At the rear end of an aircraft's right boom, a tube 25 outside and 24 inside, this piece holds the foot of a tail panel that rises toward the centre at 48° from level, takes about 7 N of air load from it and houses the flap's servo; twelve a year, outdoors. From the boom's axis abreast of the flap's hinge (u up the panel, v forward, n outward, mm), the tube ends at v 146 with an M3 screw from straight above at v 161, and the panel, 6 thick, is centred on n -7, begins at u 19, is 322 long, spans v 0.6 to 130 and has sockets 24.3 x 5.2 and 16.15 deep at v 20 and 104. The servo, 23.5 x 8 x 17, has its output on the hinge line at n -2.5, drives a flap hub 8.2 across from u 13.5 through a 6 mm arm hub, sends its lead forward through the tube, and sits on a cover that closes v -33 to 18 below u -4, held by 2.2 mm tapping screws at v -29 and 14.

One piece has to be tube end, servo housing and panel root, all at an angle, so I print it from nylon powder. The body carries on the boom's 25 mm outside for 200 mm with a 0.8 mm wall. A spigot 30 mm long and 23.55 mm across slides into the tube, and a boss in it holds an M3 insert in line with the vertical screw.

A stub continues the panel's section out to u 19. Two tenons, 24 x 5 mm and 16 mm long, go into the sockets, with 0.1 mm for glue on each face and 0.15 mm at each edge. They are hollow with 1 mm walls. Bending loads them most: 7 N at the panel's middle, 161 mm out, is 1130 N mm if this foot holds it alone, and over the pair's section modulus of 160 mm³ that makes 7 MPa, where printed nylon bears some 40 MPa. The shear, on four edge walls of 5 x 1 mm, is 0.35 MPa. A rib stands behind each tenon inside the tube.

The opening for the servo has 0.3 mm of gap at each end of its cover, and a bar there for each screw. The front bar is cut short to let the lead past. A 7.4 mm hole clears the arm's hub.

CAD program (build123d, mm):

```python
"""Right tail fairing.

Origin: on the boom's axis, abreast of the flap's hinge. It is built as the left one, with x, y and z along u, v and n,
and then mirrored: in the result u runs toward -x.
"""

import math
from functools import cache
from build123d import *

SKIN = 0.8
COVER_GAP = 0.3
BLADE_HUB = 3
PILOT = 1.7
INSERT_D = 4
BOSS_D = 8.6
BOOM_D = 25
BOOM_WALL, BOOM_Y, BOOM_L = 0.5, -95, 465  # carbon tube; its wall and length
BOOM_SCREW = 15
BOOM_BORE = BOOM_D - 2 * BOOM_WALL
PRINT_PLAY = 0.45
TAIL_ANGLE, TAIL_T, TAIL_MID = 48, 6, -7
TAIL_CORE = 5
TAIL_HINGE_Y = -706
STAB_CHORD = 130
STAB_ROOT = 19
TENON_Y = (20, 104)
TENON_L = 16
TENON_W = 24
KNUCKLE_Z = -2.5
FLAP_GAP = 0.6
FLAP_ROOT = 13.5
TAIL_COVER_X = -4
TAIL_COVER_Y = (-33, 18)
TAIL_COVER_SCREWS = (-29, 14)
FAIRING_END, SPIGOT_L = -54, 30
FAIRING_FRONT = BOOM_Y - BOOM_L - TAIL_HINGE_Y


def slab(x0, x1, y0, y1, z0, z1):
    """A box between those planes."""
    return Solid.make_box(x1 - x0, y1 - y0, z1 - z0, Plane((x0, y0, z0)))


def rod(d, start, end):
    """A cylinder from one point to another."""
    way = Vector(end) - Vector(start)
    return Solid.make_cylinder(d / 2, way.length, Plane(start, z_dir=way))


TAIL_UP = Vector(math.sin(math.radians(TAIL_ANGLE)), 0, math.cos(math.radians(TAIL_ANGLE)))  # the vertical, in the tail's frame
TAIL_IN, TAIL_OUT = TAIL_MID - TAIL_T / 2, TAIL_MID + TAIL_T / 2
STUB_POCKETS = ((34, 61), (63, 90))


def stub_pockets(x0, x1, spans):
    """Hollows of a stub that carries on the stabiliser's section."""
    return [slab(x0, x1, y0, y1, TAIL_IN + SKIN, TAIL_OUT - SKIN) for y0, y1 in spans]


def stabiliser_section():
    """In y and z of the tail's frame: a flat plate with a round nose."""
    with BuildSketch() as section:
        with Locations((FLAP_GAP, TAIL_MID)):
            Rectangle(STAB_CHORD - FLAP_GAP - TAIL_T / 2, TAIL_T, align=(Align.MIN, Align.CENTER))
        with Locations((STAB_CHORD - TAIL_T / 2, TAIL_MID)):
            Circle(TAIL_T / 2)
    return section.sketch


def tenons(x, way):
    """Two tenons that reach from x that way along the span, in between a stabiliser's skins."""
    with BuildPart() as pair:
        with Locations(*[(x + way * TENON_L / 2, y, TAIL_MID) for y in TENON_Y]):
            Box(TENON_L, TENON_W, TAIL_CORE)
        chamfer(pair.edges().group_by(Axis.X)[-1 if way > 0 else 0], 0.4)
    return pair.solids()


def tenon_hollows(x0, x1):
    return [slab(x0, x1, y - TENON_W / 2 + 1, y + TENON_W / 2 - 1, TAIL_MID - TAIL_CORE / 2 + 1, TAIL_MID + TAIL_CORE / 2 - 1) for y in TENON_Y]


@cache
def make_left_tail_fairing():
    """The boom's end: it plugs into the tube, houses the servo and carries the panel on two tenons."""
    bore, spigot = BOOM_D - 2 * SKIN, BOOM_BORE - PRINT_PLAY
    screw = Vector(0, FAIRING_FRONT + BOOM_SCREW, 0)
    with BuildPart() as room:
        with BuildSketch():
            Polygon((0, FAIRING_END + 1.2), (bore / 2, FAIRING_END + 1.2), (bore / 2, FAIRING_FRONT - 4), (spigot / 2 - 1.2, FAIRING_FRONT - 2), (spigot / 2 - 1.2, FAIRING_FRONT + SPIGOT_L), (0, FAIRING_FRONT + SPIGOT_L), align=None)
        revolve(axis=Axis.Y)
        add([slab(TAIL_COVER_X, TAIL_COVER_X + 7, y - 2.7, y + 2.7, -BOOM_D, top) for y, top in zip(TAIL_COVER_SCREWS, (BOOM_D, 3))], mode=Mode.SUBTRACT)  # bars for the cover; the lead passes the front one
        add([slab(0, BOOM_D, y - 1.5, y + 1.5, -BOOM_D, TAIL_OUT + 0.2) for y in TENON_Y], mode=Mode.SUBTRACT)  # a rib behind each tenon
        add(rod(BOSS_D, screw + TAIL_UP * 6, screw + TAIL_UP * BOOM_D), mode=Mode.SUBTRACT)
    with BuildPart() as fairing:
        with BuildSketch():
            Polygon((0, FAIRING_END), (BOOM_D / 2, FAIRING_END), (BOOM_D / 2, FAIRING_FRONT), (spigot / 2, FAIRING_FRONT), (spigot / 2, FAIRING_FRONT + SPIGOT_L - 1), (spigot / 2 - 0.4, FAIRING_FRONT + SPIGOT_L), (0, FAIRING_FRONT + SPIGOT_L), align=None)
        revolve(axis=Axis.Y)
        extrude(Plane.YZ * stabiliser_section(), STAB_ROOT, dir=(1, 0, 0))
        add(tenons(STAB_ROOT, 1))
        add(room.part, mode=Mode.SUBTRACT)
        holes = [slab(-BOOM_D, TAIL_COVER_X, TAIL_COVER_Y[0] - COVER_GAP, TAIL_COVER_Y[1] + COVER_GAP, -BOOM_D, BOOM_D)]
        holes += [rod(PILOT, (TAIL_COVER_X, y, 0), (TAIL_COVER_X + 6, y, 0)) for y in TAIL_COVER_SCREWS]
        holes.append(rod(2 * BLADE_HUB + 1.4, (0, 0, KNUCKLE_Z), (FLAP_ROOT, 0, KNUCKLE_Z)))
        holes.append(slab(FLAP_ROOT - 0.5, STAB_ROOT, 0, BLADE_HUB + 2, -BOOM_D, TAIL_OUT))  # for the flap's hub
        holes.append(rod(INSERT_D, screw + TAIL_UP * 5, screw + TAIL_UP * BOOM_D))
        add(holes + tenon_hollows(BOOM_D / 2, STAB_ROOT + TENON_L) + stub_pockets(10, STAB_ROOT, STUB_POCKETS), mode=Mode.SUBTRACT)
    return fairing.part


part = make_left_tail_fairing()

with BuildPart() as other:
    add(part.mirror(Plane.YZ))

result = other.part
```
